- Holds a small snap-action switch that cuts RF power when a service panel of a plasma asher is taken off.
- Datum: centre of the switch's mounting face; x up, y toward the panel.
- Switch: body 27.8 x 15.9, 10.3 thick, holes 3.1 at (-11.1, 5.15) and (11.1, -5.15) for M3 screws. Its plunger is at x = 6.3 and points to +y.
- Panel: inner face at y = 8.9. It must not touch the bracket.
- Cabinet floor: 1.2 mm stainless sheet, upper face at x = -45. Its edge is turned up along the panel, with the inner face at y = 7.7 and the top at x = -27.2.
- The plunger's working point varies, so its position must be adjustable by about 1 mm each way.
- Load: the plunger's spring only. Dry, indoors.
- 300 a year.

With only a plunger spring to resist, a folded strip is enough. It is cut from 1.2 mm 304, which spot-welds to the stainless floor, then folded once and tumbled.

The upright is 21 mm wide at the floor. Round the switch it widens toward the panel and stops at y = 8.3, which leaves 0.6 mm to the panel. An 18 mm foot lies on the floor.

Adjustment comes from the two screw holes. Both lie 0.5 mm further from the panel than the switch's holes in the brief, at y = 4.65 and -5.65, so the switch sits 0.5 mm back. The one at (-11.1, 4.65) is a 3.2 mm round hole and acts as the pivot. The other is a slot 3.4 mm wide and 6.4 mm long, set square to the line between the holes, so its screw can travel 1.5 mm each way. The plunger lies nearer the pivot and moves about 1.5 x 17.4/24.5 = 1.1 mm away from the panel. Toward the panel it gets 1.45 x 17.4/25 = 1.0 mm, because the body's upper corner, 25 mm above the pivot, has closed its 1.45 mm gap to the panel by then. With the holes at 5.15 and -5.15 that gap would be 0.95 mm and the plunger would get only 0.95 x 17.4/25 = 0.7 mm, 0.3 mm short of the brief. In mid-slot the panel still presses it 0.15 mm past its click. The fitter swings the switch until it clicks reliably, then tightens both screws.

CAD program (CadQuery, mm):

```python
"""Switch bracket."""

import math
import cadquery as cq

SHEET = 1.2  # 304, bent at an inside radius of its thickness
CLEAR = {2.5: 2.9, 3: 3.4, 3.5: 3.9, 4: 4.5, 5: 5.5, 6: 6.6}
SWITCH_H, SWITCH_BACK = 45, 8.9  # the datum, over the floor and behind the panel
SWITCH_HOLE, SWITCH_SET = 3.2, 1.5  # a switch is set by swinging it this far each way in a slot
SWITCH_HOLES = [(-11.1, 5.15), (11.1, -5.15)]
SWITCH_SLANT = math.degrees(math.atan2(SWITCH_HOLES[1][0], SWITCH_HOLES[0][1]))  # of the slot, square to the line of both holes
SWITCH_SHIFT = 0.5  # a switch sits this far back from the datum, so that its corner has room to swing; the panel presses it 0.15 past its click
BRACKET_HOLES = [(x, y - SWITCH_SHIFT) for x, y in SWITCH_HOLES]

plate = cq.Workplane("XY", origin=(-20, 5, -SHEET)).box(37, SWITCH_BACK - 0.6 - 5, SHEET, centered=False)

bracket = (
    cq.Workplane("XZ", origin=(0, -16, 0))
    .moveTo(17, 0)
    .lineTo(-SWITCH_H + 2 * SHEET, 0)
    .tangentArcPoint((-SWITCH_H, -2 * SHEET), relative=False)
    .lineTo(-SWITCH_H, -18)
    .lineTo(-SWITCH_H + SHEET, -18)
    .lineTo(-SWITCH_H + SHEET, -2 * SHEET)
    .tangentArcPoint((-SWITCH_H + 2 * SHEET, -SHEET), relative=False)
    .lineTo(17, -SHEET)
    .close()
    .extrude(-21)
    .union(plate)
    .copyWorkplane(cq.Workplane("XY"))
    .pushPoints(BRACKET_HOLES[:1])
    .circle(SWITCH_HOLE / 2)
    .cutThruAll()
    .copyWorkplane(cq.Workplane("XY"))
    .pushPoints(BRACKET_HOLES[1:])
    .slot2D(CLEAR[3] + 2 * SWITCH_SET, CLEAR[3], SWITCH_SLANT)
    .cutThruAll()
)

result = bracket
```
